This is the body of a hand-held paint spray gun. It carries every other piece and leads air and paint between them at 2 bar. Sizes in mm; x runs back from the nozzle's tip along the needle, z up.

- Cap ring: M37 x 1, x 10.9 to 17
- Nozzle holder: 24 mm face at x 14, M12 x 1 from x 17
- Paint inlet: M14 x 1, from below at x 31, z -21
- Packing screw: M12 x 1, from behind at x 49.5
- Air valve on the needle's axis: lands 12.4 from x 77.5, 14.4 from x 93; guide screw M16 x 0.75, face at x 131
- Fan bush: M10 x 1, from behind at x 107, z 19
- Trigger axle: 4.9, at x 77.5, z 28.5, 170 N; trigger 19.7 inside
- Air nipple: G1/4, at x 134.3, z -112.5, leaning 13 degrees; earths the gun
- Hangs from an 8 mm rail
- Light, wiped with thinner
- 8,000 a year

Passages for air and paint lie close together, so the metal must be free of pores, and it must be light. I choose a drop forging in 6061-T6 aluminium, machined afterwards. At 8,000 a year the dies pay for themselves against milling from solid.

The forging parts on the middle plane, with 3 degrees of draft. It is 19 mm thick at the axle, which leaves 0.35 mm a side inside the trigger. A drop forging's thickness can run over by about as much as that play, so the sides within the trigger are forged 0.5 mm proud and milled to the 19 mm drawn. The grip leans 13 degrees, in line with the nipple.

The valve's bores widen from 12.5 to 14.5 mm toward the rear, so the valve goes in from behind, and the packing screw's M12 thread is tapped through them. The airway in the grip is 11.5 mm wide and 106.5 mm deep, under ten diameters. Beside it a blind 9 mm bore, 85 mm deep, takes out about 15 g; its mouth is threaded for a plug.

The hook's mouth is nearly 10 mm, for the 8 mm rail. A resin-bonded PTFE coat wipes clean, and masked threads keep the earth path. The coat must cure below the alloy's ageing heat: a sintered PTFE coat would undo the T6 temper.

CAD program (CadQuery, mm):

```python
"""Body."""

from math import atan, cos, degrees, radians, sin, tan
import cadquery as cq


class Thread:
    def __init__(self, d, pitch, start, end):  # along the piece's own axis
        self.d, self.pitch, self.start, self.end = d, pitch, start, end


G14 = 13.157
G_PITCH = 25.4 / 19
RELIEF = 2
LEAD_IN, RAMP = 0.7, 0.5 / tan(radians(30))  # the 30 degree cone by which an O-ring enters its bore: its gain in diameter
DRAFT = 3
BODY_W, STRAP_W, HOOK_W = 19, 16, 8.5
GRIP_ANGLE, FOOT_Z, BARREL_Z, BACK_X = 13, -115, 9, 133
GRIP_FRONT_X, GRIP_BACK_X, GRIP_ROUND = 106.5, 145.5, 8  # at the foot
LEAN = tan(radians(GRIP_ANGLE))
FRAME = [(20, BARREL_Z, 1, 5), (20, 21.5, 3, 4), (58, 27.5, 80, 4), (107, 29, 5, 2.5), (111.5, 10, 1.5, 4), (BACK_X, 10, 5, 2),
         (BACK_X, -11.5, 1, 1), (147, -13.5, 2, 6), (147, -18.5, 2, 4), (GRIP_BACK_X - 91 * LEAN, FOOT_Z + 91, 13, GRIP_ROUND),
         (GRIP_BACK_X, FOOT_Z, 4, 1.5), (GRIP_FRONT_X, FOOT_Z, 3, GRIP_ROUND), (GRIP_FRONT_X - 45 * LEAN, FOOT_Z + 45, 2, 1),
         (79.5, -74.5, 1.2, 7), (79.5, -71, 1.2, 1), (105.5, -61, 10, 1), (88.5, BARREL_Z, 6, 1)]
STRAP = [(81.5, 13, 1, 1), (104, 13, 1, 1), (112, -68, 1, 0.5), (83, -72.5, 0.6, 5), (83, -70, 0.6, 2), (96.5, -60.5, 5, 6)]
HOOK = [(45.5, 36, 1.6, 1), (45.5, 54, 5, 1.5), (68, 51, 30, 1.5), (80.5, 47, 3, 1.5), (94, 24, 1, 1), (62.5, 24, 1, 1), (62.5, 42, 4, 0.6),
        (49.5, 45.5, 3.5, 0.6), (49.5, 36, 1.6, 1)]
HEAD_X, HEAD_STOCK, HEAD_D, HEAD_BACK_X, HEAD_BACK_D = 10.9, 1.5, 39, 39.5, 22
GLAND_X, GLAND_D = 49.5, 14.5
INLET_X, INLET_Z, INLET_BOSS_D, INLET_TAPER = 31, -21, 19, 6
VALVE_X = 77.5  # front of the valve boss, behind the trigger
PIVOT_X, PIVOT_Z, PIVOT_BOSS_D = 77.5, 28.5, 18
RIB_PITCH, RIB_R, RIB_DEPTH = 4.5, 1.2, 0.6  # the grooves of the grip
FRONT_RIB_Z, FRONT_RIB_L = -106, (26, 26, 13, 13, 13)
BACK_RIB_Z, BACK_RIBS, BACK_RIB_L, SIDE_RIB_IN = -104, 14, 6.5, 9.5
HEAD_THREAD = Thread(37, 1, HEAD_X, 17)  # its shoulder leaves the ring 1 mm to take up
HORN_ROOM_D, HORN_ROOM_X, CENTRE_ROOM_D, CENTRE_ROOM_X = 33, 14, 22, 17
HOLDER_PORT, GASKET_X, PAINT_D, PAINT_X, NEEDLE_WAY_D = Thread(12, 1, CENTRE_ROOM_X, 24.2), 25.7, 6, 32, 3.3
AIRWAY_D, HORN_WAY_Z, CENTRE_WAY_Z, CENTRE_WAY_ANGLE, CENTRE_WAY_L = 4, 14, 8.9, 10, 32
INLET_PORT, INLET_MOUTH_D, INLET_MOUTH_L, INLET_WAY_D = Thread(14, 1, 0, 11.5), 15, 1.5, 7
GLAND_PORT = Thread(12, 1, 0, 7)  # drilled and tapped from behind, through the valve's bores
GUIDE_FACE_X, GUIDE_FACE_D, GUIDE_PORT, GUIDE_CORE_D = 131, 20, Thread(16, 0.75, 0, 7), 15.3  # the crests clear the large O-rings
NOSE_BORE, NOSE_BORE_L, LAND_BORE, LAND_X = 12.5, 4.5, 14.5, 93
OUTLET_ROOM_D, INLET_ROOM_D, INLET_ROOM_X = 13.5, 15.5, (105.5, 116.5)  # these keep the O-rings off the cross holes
LINK_D, LINK_ANGLE, LINK_L = 5, 45, 21.5  # from the valve up to the barrel, drilled through the valve's open front
FAN_Z, FAN_FACE_X, FAN_FACE_D, FAN_PORT, FAN_WAY_D, FAN_WAY_X = 19, 107, 14.5, Thread(10, 1, 0, 9.5), 9, 45
AIR_X, AIR_Z, AIR_FACE_D, AIR_PORT, AIR_WAY = 134.3, -112.5, 22, Thread(G14, G_PITCH, 0, 14), (11.5, 106.5)  # the face runs out past the heel; way: diameter, depth
HOLLOW_X, HOLLOW_Z, HOLLOW_ANGLE = 118, -113, 11  # this bore lightens the grip; the blanking plug keeps paint out of it
HOLLOW_FACE_D, HOLLOW_PORT, HOLLOW_WAY = 12, Thread(10, 1, 0, 11), (9, 85)
AXLE_D = 5
BUSH_RECESS_D = 10.1
TRIGGER_W = 22.7
AXLE_L = TRIGGER_W + 0.4
NIPPLE_RECESS_D = 13.5


def core(thread):
    """The tap drill."""
    return round(thread.d - thread.pitch, 1)


def floor(thread):
    """The foot of a blind thread's hole, 1.5 pitches past the thread."""
    return thread.end + 1.5 * thread.pitch


POINT = tan(radians(31)) / 2  # length of a drill's point for each mm of its diameter
OUTLET_ROOM_X = VALVE_X + NOSE_BORE_L + (OUTLET_ROOM_D - NOSE_BORE) * RAMP
FAN_SEAT_X = FAN_WAY_X - (FAN_WAY_D - AIRWAY_D) * POINT  # the mouth of the horn way is the fan valve's seat
HORN_WAY_ANGLE, HORN_WAY_L = degrees(atan((FAN_Z - HORN_WAY_Z) / (FAN_SEAT_X - HORN_ROOM_X))), FAN_WAY_X - HORN_ROOM_X


def mouth(x, z, angle=0):
    """The place of a bore in the middle plane: its X points into the hole, turned up from the gun's X by angle."""
    return cq.Location((x, 0, z), (0, 1, 0), -angle)


INLET_AT, GLAND_AT, GUIDE_AT, FAN_AT = mouth(INLET_X, INLET_Z, 90), mouth(GLAND_X, 0, 180), mouth(GUIDE_FACE_X, 0, 180), mouth(FAN_FACE_X, FAN_Z, 180)
AIR_AT, HOLLOW_AT, LINK_AT = mouth(AIR_X, AIR_Z, 90 + GRIP_ANGLE), mouth(HOLLOW_X, HOLLOW_Z, 90 + HOLLOW_ANGLE), mouth(VALVE_X + NOSE_BORE_L / 2, 0, LINK_ANGLE)
HORN_WAY_AT, CENTRE_WAY_AT = mouth(HORN_ROOM_X, HORN_WAY_Z, HORN_WAY_ANGLE), mouth(CENTRE_ROOM_X, CENTRE_WAY_Z, CENTRE_WAY_ANGLE)
AXLE_AT = cq.Location((PIVOT_X, -AXLE_L / 2, PIVOT_Z), (0, 0, 1), 90)


def turned(*points, at=cq.Location()):
    """Revolves a profile of (x, diameter)."""
    corners = [(points[0][0], 0), *((x, d / 2) for x, d in points), (points[-1][0], 0)]
    piece = cq.Workplane("XY").polyline(list(dict.fromkeys(corners))).close().revolve(360, (0, 0, 0), (1, 0, 0))
    return cq.Workplane(obj=piece.val().moved(at))


def bore(d, start, end, at=cq.Location()):
    return turned((start, d), (end, d), at=at)


def drilled(d, start, end, at=cq.Location()):
    """A hole that ends in the drill's point."""
    return turned((start, d), (end, d), (end + d * POINT, 0), at=at)


def tapped(thread, at=cq.Location(), lead=0):
    """A blind thread in its drilled hole."""
    d, foot = core(thread), floor(thread)
    return turned((thread.start - lead, thread.d), (thread.end, thread.d), (thread.end, d), (foot, d), (foot + d * POINT, 0), at=at)


def threaded(thread, shoulder):
    """An outside thread with its chamfer, and the relief between it and the shoulder."""
    edge, root = 0.7 * thread.pitch, round(thread.d - 1.5 * thread.pitch, 1)
    return turned((thread.start, thread.d - 2 * edge), (thread.start + edge, thread.d), (thread.end, thread.d), (thread.end, root), (shoulder, root))


def lead_in(d, x, way=1, at=cq.Location(), wide=None):
    """A cone that is wide at x, and narrows to the bore d."""
    wide = wide or d + LEAD_IN
    return turned((x, wide), (x + way * (wide - d) * RAMP, d), at=at)


def recess(d, at=cq.Location()):
    """The mouth of a port, in which the O-ring of its fitting seals."""
    return turned((0, d + LEAD_IN), (LEAD_IN * RAMP, d), (RELIEF, d), at=at)


def rounding(angle, width, inset):
    """A point on the quarter ellipse of a rounded edge: how far from the parting plane, and how far in from the outline."""
    y = width / 2 * sin(radians(angle)) / sin(radians(80))
    return y, inset * (1 - cos(radians(angle))) / (1 - cos(radians(80))) + y * tan(radians(DRAFT))


def slab(outline, width):
    """Half of a flat-sided form with drafted, rounded edges: a loft through its outline as it draws in."""
    points, sections = [cq.Vector(x, z) for x, z, *_ in outline], []
    ways = [(b - a).normalized() for a, b in zip(points, points[1:] + points[:1])]
    turns = [ways[i - 1].cross(way).z for i, way in enumerate(ways)]
    halves = [ways[i - 1].getAngle(way) / 2 for i, way in enumerate(ways)]
    for angle in range(0, 81, 20):
        insets = [rounding(angle, width, corner[3])[1] for corner in outline]
        corners = [p + (ways[i - 1] * insets[i] - ways[i] * insets[i - 1]) * (1 / turns[i]) for i, p in enumerate(points)]
        radii = [max(c[2] + min(insets[i - 1], insets[i]) * (1 if turns[i] > 0 else -1), 0.3) for i, c in enumerate(outline)]
        first = corners[-1] + ways[-1] * (radii[-1] * tan(halves[-1]))
        section = cq.Workplane("XZ", origin=(0, rounding(angle, width, 0)[0], 0)).moveTo(first.x, first.y)
        for i, (corner, r, half) in enumerate(zip(corners, radii, halves)):
            start = corner - ways[i - 1] * (r * tan(half))
            middle = corner + (ways[i] - ways[i - 1]).normalized() * (r / cos(half) - r)
            end = corner + ways[i] * (r * tan(half))
            section = section.lineTo(start.x, start.y).threePointArc((middle.x, middle.y), (end.x, end.y))
        sections.append(section.close().val())
    return cq.Workplane(obj=cq.Solid.makeLoft(sections))


def grip_groove(foot_x, z, length, way):
    """A groove that runs round the front (way 1) or the back (-1) of the grip and along its side."""
    x, lift = foot_x - (z - FOOT_Z) * LEAN, RIB_R - RIB_DEPTH
    arc = [(a, *rounding(a, BODY_W, GRIP_ROUND)) for a in range(-20, 81, 20)]
    points = [cq.Vector(x + way * (inset / cos(radians(GRIP_ANGLE)) - lift * cos(radians(a))), y + lift * sin(radians(a)), z) for a, y, inset in arc]
    if length < GRIP_ROUND:
        path = cq.Edge.makeSpline(points)
        path = path.trim(path.paramAt(0), path.paramAt(0.8))
    else:
        end = cq.Vector(x + way * length, BODY_W / 2 + lift, z)
        run_out = end + cq.Vector(way * RIB_R, RIB_DEPTH + 0.2, 0)
        side = points[-1]
        steps = round((end - side).Length / 1.5)
        path = cq.Edge.makeSpline([*points, *(side + (end - side) * (k / steps) for k in range(1, steps)), run_out])
    plane = cq.Plane(path.startPoint(), cq.Vector(0, 0, 1), path.tangentAt(0))
    return cq.Workplane(plane).circle(RIB_R).sweep(path)


def drafted(boss, x, z, angle):
    """Trims the end of a boss to the forging's draft. The end looks along the gun's X, turned up by angle."""
    waste = cq.Workplane("XY").box(100, 100, 100, centered=(False, True, True))
    return boss.cut(waste.val().moved(mouth(x, z, angle) * cq.Location((0, 0, 0), (0, 0, 1), DRAFT)))


def body_forging():
    head = turned((0, HEAD_D), (CENTRE_ROOM_X, HEAD_D), (HEAD_BACK_X, HEAD_BACK_D), (HEAD_BACK_X + 1, GLAND_D))
    head = drafted(head, HEAD_X - HEAD_STOCK - 1, 0, 180)

    gland_l, gland_w = GLAND_X - HEAD_BACK_X + 3, GLAND_D + 2
    gland_end_w = gland_w - 2 * gland_l * tan(radians(4))
    gland_boss = (
        cq.Workplane("YZ", origin=(HEAD_BACK_X - 2, 0, BARREL_Z / 2))
        .slot2D(BARREL_Z + gland_w, gland_w, 90)
        .workplane(offset=gland_l)
        .slot2D(BARREL_Z + gland_end_w, gland_end_w, 90)
        .loft()
    )
    gland_boss = drafted(gland_boss, GLAND_X, 0, 0)

    inlet_boss = turned((-3, INLET_BOSS_D - 6 * tan(radians(INLET_TAPER))), (-INLET_Z - 2, INLET_BOSS_D - 2 * INLET_Z * tan(radians(INLET_TAPER))), at=INLET_AT)
    inlet_boss = drafted(inlet_boss, INLET_X, INLET_Z - HEAD_STOCK, -90)

    valve_boss = (
        cq.Workplane("YZ", origin=(VALVE_X - 1, 0, BARREL_Z / 2))
        .slot2D(BARREL_Z + STRAP_W, STRAP_W, 90)
        .extrude(LAND_X + 4 - VALVE_X)
    )
    valve_boss = drafted(valve_boss, VALVE_X, 0, 180)

    pivot_boss = turned((0, PIVOT_BOSS_D), (BODY_W / 2, PIVOT_BOSS_D - BODY_W * tan(radians(15))), at=cq.Location((PIVOT_X, 0, PIVOT_Z), (0, 0, 1), 90))

    forging = (
        slab(FRAME, BODY_W)
        .union(slab(STRAP, STRAP_W))
        .union(slab(HOOK, HOOK_W))
        .union(pivot_boss)
        .union(head)
        .union(gland_boss)
        .union(inlet_boss)
        .union(valve_boss)
    )
    for i, length in enumerate(FRONT_RIB_L):
        forging = forging.cut(grip_groove(GRIP_FRONT_X, FRONT_RIB_Z + i * RIB_PITCH, length, 1))
    for i in range(BACK_RIBS):
        forging = forging.cut(grip_groove(GRIP_BACK_X, BACK_RIB_Z + i * RIB_PITCH, BACK_RIB_L, -1))
    side = mouth(GRIP_BACK_X - SIDE_RIB_IN - (FRONT_RIB_Z - FOOT_Z) * LEAN, FRONT_RIB_Z, 90 + GRIP_ANGLE) * cq.Location((0, BODY_W / 2 + RIB_R - RIB_DEPTH, 0))
    forging = forging.cut(turned((-1, 0), (0, 2 * RIB_R), (BACK_RIBS * RIB_PITCH, 2 * RIB_R), (BACK_RIBS * RIB_PITCH + 1, 0), at=side))
    far_half = cq.Workplane("XY").box(4 * BACK_X, 100, -4 * FOOT_Z).translate((0, -50, 0))
    return forging.cut(far_half).mirror("XZ", union=True)


body = cq.Workplane("XY").box(4 * BACK_X, 2 * HEAD_D, -3 * FOOT_Z)  # the machining is drawn in a block, which the forging then trims
# head: the ring's thread, the two air rooms and the paint chamber
body = (
    body.cut(bore(HEAD_D + 1, 0, HEAD_THREAD.end + RELIEF))
    .union(threaded(HEAD_THREAD, HEAD_THREAD.end + RELIEF))
    .cut(bore(HORN_ROOM_D, 0, HORN_ROOM_X))
    .cut(bore(CENTRE_ROOM_D, 0, CENTRE_ROOM_X))
    .cut(bore(HOLDER_PORT.d, 0, HOLDER_PORT.end))
    .cut(bore(core(HOLDER_PORT), 0, GASKET_X))
    .cut(drilled(PAINT_D, 0, PAINT_X))
    .cut(bore(NEEDLE_WAY_D, PAINT_X, GLAND_X))
    .cut(bore(INLET_BOSS_D + 1, -3, 0, INLET_AT))
    .cut(bore(INLET_MOUTH_D, 0, INLET_MOUTH_L, INLET_AT))
    .cut(tapped(INLET_PORT, INLET_AT))
    .cut(drilled(INLET_WAY_D, 0, -INLET_Z - 1, INLET_AT))
    .cut(tapped(GLAND_PORT, GLAND_AT, lead=1))
)
# air valve: each O-ring enters its bore by a cone, going in and coming out
body = (
    body.cut(bore(GUIDE_FACE_D, -6, 0, GUIDE_AT))
    .cut(bore(GUIDE_PORT.d, 0, GUIDE_PORT.end, GUIDE_AT))
    .cut(bore(GUIDE_CORE_D, 0, floor(GUIDE_PORT), GUIDE_AT))
    .cut(lead_in(LAND_BORE, floor(GUIDE_PORT), 1, GUIDE_AT, GUIDE_CORE_D))
    .cut(bore(LAND_BORE, LAND_X, BACK_X))
    .cut(bore(INLET_ROOM_D, *INLET_ROOM_X))
    .cut(lead_in(LAND_BORE, INLET_ROOM_X[0], -1, wide=INLET_ROOM_D))
    .cut(lead_in(LAND_BORE, INLET_ROOM_X[1], 1, wide=INLET_ROOM_D))
    .cut(bore(OUTLET_ROOM_D, OUTLET_ROOM_X, BACK_X))
    .cut(lead_in(NOSE_BORE, OUTLET_ROOM_X, -1, wide=OUTLET_ROOM_D))
    .cut(bore(NOSE_BORE, VALVE_X - 2, BACK_X))
    .cut(drilled(LINK_D, 0, LINK_L, LINK_AT))
)
# fan valve, and the airways to the head
body = (
    body.cut(bore(FAN_FACE_D, -6, 0, FAN_AT))
    .cut(bore(FAN_PORT.d, 0, FAN_PORT.end, FAN_AT))
    .cut(recess(BUSH_RECESS_D, FAN_AT))
    .cut(drilled(FAN_WAY_D, 0, FAN_FACE_X - FAN_WAY_X, FAN_AT))
    .cut(drilled(AIRWAY_D, -1, HORN_WAY_L, HORN_WAY_AT))
    .cut(drilled(AIRWAY_D, -1, CENTRE_WAY_L, CENTRE_WAY_AT))
)
# grip: air up to the valve, and the bore that lightens it
for at, face, port, (d, depth) in ((AIR_AT, AIR_FACE_D, AIR_PORT, AIR_WAY), (HOLLOW_AT, HOLLOW_FACE_D, HOLLOW_PORT, HOLLOW_WAY)):
    body = body.cut(bore(face, -6, 0, at)).cut(tapped(port, at)).cut(drilled(d, 0, depth, at))
body = body.cut(recess(NIPPLE_RECESS_D, AIR_AT)).cut(bore(AXLE_D, 0, AXLE_L, AXLE_AT))

result = body.intersect(body_forging())
```
